Each handle of a nail nipper has a leaf spring clamped to its inner face by a single screw. The leaf is 0.8 mm thick and 5.5 mm wide, with a 2.2 mm hole. Below it, the handle has a blind M2 x 0.4 hole, threaded for 2.9 mm from the surface. The spring's free end is pushed with 11 N at about 42 mm from the screw, which tries to pry the leaf off its seat. Fingers and cloths pass over the head, and the leaf must be replaceable with a small cranked screwdriver, as the other handle stands in the way of a straight one. The tool is washed and steam sterilised at 134 °C. With two in each tool, 40,000 are needed a year.

40,000 a year suits cold heading with a rolled thread, in 304 stainless, which resists rust without hardening.

The shank is 3 mm long. Less the 0.8 mm leaf, it engages 2.2 mm, or five turns, and stops 0.7 mm short of the end of the tapped thread, so the head always clamps first.

The spring's moment is 11 x 42 = 460 N mm. Even if it acted on a lever as short as the head's 2 mm radius, the pull would be 230 N. Over the thread's 2.07 mm² that is about 110 MPa.

The head is 4 mm across, which covers the 2.2 mm hole and stays within the leaf's width. It is domed to 2 mm high, so that fingers and cloths slide over its top. The slot is 0.5 mm wide and 0.9 mm deep, which leaves 1.1 mm of head under it.

The part in FreeCAD (millimetres):

```python
"""Leaf screw."""

import math

import FreeCAD as App
import Part
from FreeCAD import Vector

HEAD_D = 4
HEAD_H = 2
HEAD_RIM = 0.9
DRIVE_W = 0.5
DRIVE_DEPTH = 0.9
THREAD = 2
SCREW_L = 3

# domed top of the head, level at the axis
rise = HEAD_H - HEAD_RIM
dome_r = ((HEAD_D / 2) ** 2 + rise**2) / (2 * rise)
half_angle = math.asin(HEAD_D / 2 / dome_r) / 2
dome_mid = Vector(
    dome_r * math.sin(half_angle),
    0,
    HEAD_H - dome_r * (1 - math.cos(half_angle)),
)

points = [
    Vector(0, 0, HEAD_H),
    Vector(0, 0, -SCREW_L),
    Vector(THREAD / 2, 0, -SCREW_L),
    Vector(THREAD / 2, 0, 0),
    Vector(HEAD_D / 2, 0, 0),
    Vector(HEAD_D / 2, 0, HEAD_RIM),
]
dome = Part.Arc(points[-1], dome_mid, points[0]).toShape()
profile = Part.Wire(Part.makePolygon(points).Edges + [dome])
screw = Part.Face(profile).revolve(Vector(0, 0, 0), Vector(0, 0, 1), 360)

drive = Part.makeBox(
    2 * HEAD_D,
    DRIVE_W,
    2 * DRIVE_DEPTH,
    Vector(-HEAD_D, -DRIVE_W / 2, HEAD_H - DRIVE_DEPTH),
)

result = screw.cut(drive)
Part.show(result)
```
